A drive hub that passes a small geared motor's torque to a sheet-metal yoke. Datum: output axis = z, from the drive's middle (mm).

- Shaft: twelve serrations, 5.9 across, z 15.1 to 17.8, with an M2 thread in its end. An M2 screw with a head 4 across and 1.6 high holds the hub on.
- Yoke: 1.5 thick, inner face at z 20.5. Centre hole 8.6; four holes of 2.2 on a radius of 7, at 90°. Two opposite ones take screws 2 across from outside, which reach 4.5 past the yoke's inner face; the other two are free to z 21.3.
- Drive cover: face at z 16.5, with a recess 18.4 across down to z 15.6. Round the shaft it has a hole 8.8 across, down to a bearing at z 14.8. Its raised parts begin 11.8 from the axis.
- Torque: 0.42 N·m lasting, 1.27 N·m at stall, both ways.
- The yoke goes on sideways, with 1 of free movement along z.
- 100,000 a year, ten for each robot.

Two screws alone would carry the torque in clearance holes and work loose. So two moulded pegs fill the free holes and take it. At stall each peg sees 1.27 / (2 × 0.007) = 91 N, or 26 MPa of shear over its 3.5 mm². Glass-filled nylon stands that, and moulding forms serrations and pegs in one shot.

The serrations share 470 N at their 2.7 mm radius. The chamfer at the socket's mouth leaves 2.3 mm of their length to carry it, so their flanks see 470 / (12 × 0.45 × 2.3) = 38 MPa, which the nylon stands too.

A spigot of 8.5 mm centres the yoke. The pegs are flatted toward the axis, so they don't fight it. Spigot and pegs are 0.8 mm high, which the 1 mm of free movement clears.

The disc is 19 mm across and runs 0.4 mm above the cover. Under each screw a boss dips into the cover's recess, to z 15.9. That makes 4.6 mm of depth for the 4.5 mm of screw that passes the sheet. The centre screw's head sits inside the spigot.

CAD program (build123d, mm):

```python
"""Yoke horn. A yoke has but two screws, so two pegs in its other holes carry the torque."""

import math
from build123d import *

CHEEK = 16.5
FACE = 20.5
HORN_D, HUB_R = 19, 7
HORN_BOSS_Z = 15.9                            # the horn's screw bosses run in a recess of the cover
SPIGOT_D = 8.5
SPIGOT_H = 0.8
SPLINE_Z = (15.1, 17.9)
T = 1.5
CLEAR = 2.2
PILOT = 1.6
OUTSIDE = FACE + T


def polar(r, angle, about=(0, 0)):
    return about[0] + r * math.cos(math.radians(angle)), about[1] + r * math.sin(math.radians(angle))


def at(axis, level, u, v):
    """The point (u, v) across an axis: (y, z) for X, (x, z) for Y, (x, y) for Z."""
    return Vector({"X": (level, u, v), "Y": (u, level, v), "Z": (u, v, level)}[axis])


def outline(axis, level, points, grow=0.0):
    """A closed wire through corners (u, v) or (u, v, radius), moved outward by grow."""
    flat = [Vector(p[0], p[1]) for p in points]
    hand = math.copysign(1, sum(a.cross(b).Z for a, b in zip(flat, flat[1:] + flat[:1])))
    corners = []
    for k, p in enumerate(flat):
        a, b = (flat[k - 1] - p).normalized(), (flat[(k + 1) % len(flat)] - p).normalized()
        half, middle = math.radians(a.get_angle(b)) / 2, (a + b).normalized()
        convex = math.copysign(1, b.cross(a).Z * hand)
        p = p - middle * (convex * grow / math.sin(half))
        r = max(points[k][2] + convex * grow, 0.1) if len(points[k]) > 2 and points[k][2] else 0
        spots = [p + a * (r / math.tan(half)), p + middle * (r / math.sin(half) - r), p + b * (r / math.tan(half))] if r else [p]
        corners.append([at(axis, level, s.X, s.Y) for s in spots])
    edges = []
    for c, following in zip(corners, corners[1:] + corners[:1]):
        edges += [Edge.make_three_point_arc(*c)] if len(c) > 1 else []
        edges += [Edge.make_line(c[-1], following[0])] if (c[-1] - following[0]).length > 1e-6 else []
    return Wire(edges)


def prism(axis, start, end, points, draft=0.0, grow=0.0):
    """The outline drawn out along an axis; with draft it narrows from start to end."""
    first = outline(axis, start, points, grow)
    if not draft:
        return Solid.extrude(Face(first), at(axis, end - start, 0, 0))
    return Solid.make_loft([first, outline(axis, end, points, grow - abs(end - start) * math.tan(math.radians(draft)))], ruled=True)


def box(u0, u1, v0, v1, r=0):
    return [(u0, v0, r), (u1, v0, r), (u1, v1, r), (u0, v1, r)]


def post(axis, start, end, place, d, draft=0.0):
    """A pin, boss or hole, d across at start; with draft it narrows toward end."""
    plane, length = Plane(at(axis, start, *place[:2]), z_dir=at(axis, end - start, 0, 0)), abs(end - start)
    if not draft:
        return Solid.make_cylinder(d / 2, length, plane)
    return Solid.make_cone(d / 2, d / 2 - length * math.tan(math.radians(draft)), length, plane)


def lead_in(level, out, place, d):
    """A chamfer of 0.3 at the mouth of a bore along z, which opens toward out."""
    return post("Z", level + out * 0.1, level - out * 0.4, place, d + 0.8, 45)


def spun(profile):
    """A turned shape about z from (r, z) corners."""
    return Solid.revolve(Face(outline("Y", 0, profile)), 360, Axis.Z)


def cut(*shapes):
    add(list(shapes), mode=Mode.SUBTRACT)


HUB_HOLES = [polar(HUB_R, a) for a in (0, 180, 90, 270)]


def spline(low, high, grow=0.0):
    """Twelve serrations, 5.9 across."""
    return prism("Z", low, high, [polar(r + grow, 30 * k + a) for k in range(12) for r, a in ((2.5, -12), (2.95, -4), (2.95, 4), (2.5, 12))])


HORN_SEAT = 18.9              # where the horn's screw bears


def spigot(face):
    """The corners of a spigot for a hub hole, from its bore out to the face that it stands on."""
    return [(2.3, face + SPIGOT_H), (SPIGOT_D / 2 - 0.3, face + SPIGOT_H), (SPIGOT_D / 2, face + SPIGOT_H - 0.3), (SPIGOT_D / 2, face)]


def spline_socket():
    return spline(14, SPLINE_Z[1] - 0.1, 0.01), lead_in(SPLINE_Z[0], -1, (0, 0), 5.9)


screwed = HUB_HOLES[:2]
pegged = HUB_HOLES[2:]

r = HORN_D / 2
with BuildPart() as disc:
    add(spun([(1.1, HORN_SEAT), (2.2, HORN_SEAT), *spigot(FACE), (r - 0.4, FACE), (r - 0.05, FACE - 0.35), (r, CHEEK + 0.4), (4.2, CHEEK + 0.4), (4.15, SPLINE_Z[0]), (1.1, SPLINE_Z[0])]))
    add([post("Z", CHEEK + 0.5, HORN_BOSS_Z, p, 3.8, 2) for p in screwed])
    for x, y in pegged:      # flatted, so that they leave the centring to the spigot
        add(post("Z", FACE, FACE + SPIGOT_H, (x, y), CLEAR, 4) & prism("Z", FACE, OUTSIDE, box(x - 2, x + 2, y - 0.9, y + 0.9)))
    cut(*spline_socket(), *[post("Z", 15, 21, p, PILOT) for p in screwed])

result = disc.part
```
